Operators with gloves must be able to tell eight small toggle switches apart on a welding line's control panel, and this strip carries their labels. The switches stand in a level row at 30 mm pitch; each has an M12 neck that stands 11 mm out from behind a 2 mm steel door, and a nut 14 mm across flats and 2.5 mm thick. From the first switch's centre, the strip may use 30 mm to the left, 240 mm to the right, 45 mm up and 20 mm down; the panel gets dust and is wiped with rags. Six strips are needed a year.

The switches can hold the strip themselves. With eight 12.2 mm holes it slips over the necks and is clamped under the nuts, so it needs no screws or glue. Door, strip and nut take 2 + 1 + 2.5 = 5.5 mm of the 11 mm neck.

The labels go above the switches, where a hand on the lever doesn't hide them. The strip therefore reaches 28 mm up from the hole centres but only 14 mm down. Above each nut about 20 mm is left for text. A blank strip wouldn't tell the switches apart, so the digits 1 to 8 stand there, from left to right. They are 8 mm high, in strokes 1 mm wide, and centred 18 mm above the holes; they are engraved 0.2 mm deep and filled with black paint so that the rags don't wipe them off. They reach from 14 to 22 mm above the hole centres, clear of the nuts, whose corners reach 8.1 mm. The strip is 244 mm long, 17 mm past the end holes.

Aluminium 5052, 1 mm thick, doesn't rust when wiped and stays flat under eight nuts. Laser cutting gives the outline and all holes in one go, so their pitch matches the door's. The digits are then engraved and painted. The corners are rounded by 2 mm for the rag and the glove.

CAD program (CadQuery, mm):

```python
"""Long legend strip."""

import cadquery as cq

TOGGLE_PITCH = 30


def middle(pair):
    return (pair[0] + pair[1]) / 2


def span(pair):
    return pair[1] - pair[0]


LEGEND_T = 1
width = 34
heights = (-14, 28)
d = 12.2
count = 8
LABEL_Y, LABEL_W, LABEL_H, LABEL_STROKE, LABEL_DEPTH = 18, 5, 8, 1, 0.2
# The digits 1 to 8, each a run of straight strokes; corners count from the digit's middle, in steps to its sides and to its top and foot
DIGITS = [
    [(0, 1), (0, -1)],
    [(-1, 1), (1, 1), (1, 0), (-1, 0), (-1, -1), (1, -1)],
    [(-1, 1), (1, 1), (1, 0), (-1, 0), (1, 0), (1, -1), (-1, -1)],
    [(-1, 1), (-1, 0), (1, 0), (1, 1), (1, -1)],
    [(1, 1), (-1, 1), (-1, 0), (1, 0), (1, -1), (-1, -1)],
    [(1, 1), (-1, 1), (-1, -1), (1, -1), (1, 0), (-1, 0)],
    [(-1, 1), (1, 1), (1, -1)],
    [(1, 0), (-1, 0), (-1, 1), (1, 1), (1, -1), (-1, -1), (-1, 0)],
]
step_x, step_y = (LABEL_W - LABEL_STROKE) / 2, (LABEL_H - LABEL_STROKE) / 2

plate = (
    cq.Workplane("XY")
    .center((count - 1) * TOGGLE_PITCH / 2, middle(heights))
    .rect(width + (count - 1) * TOGGLE_PITCH, span(heights))
    .extrude(LEGEND_T)
    .edges("|Z")
    .fillet(2)
)
holes = (
    cq.Workplane("XY")
    .pushPoints([(k * TOGGLE_PITCH, 0) for k in range(count)])
    .circle(d / 2)
    .extrude(LEGEND_T)
)
plate = plate.cut(holes)

# engraved, then filled with black paint
strokes = cq.Sketch()
for k, digit in enumerate(DIGITS):
    for (x0, y0), (x1, y1) in zip(digit, digit[1:]):
        strokes = (
            strokes.push([(k * TOGGLE_PITCH + middle((x0, x1)) * step_x, LABEL_Y + middle((y0, y1)) * step_y)])
            .rect(abs(x1 - x0) * step_x + LABEL_STROKE, abs(y1 - y0) * step_y + LABEL_STROKE)
            .reset()
        )
strokes = strokes.clean()
labels = cq.Workplane("XY", origin=(0, 0, LEGEND_T)).placeSketch(strokes).extrude(-LABEL_DEPTH)

result = plate.cut(labels)
```
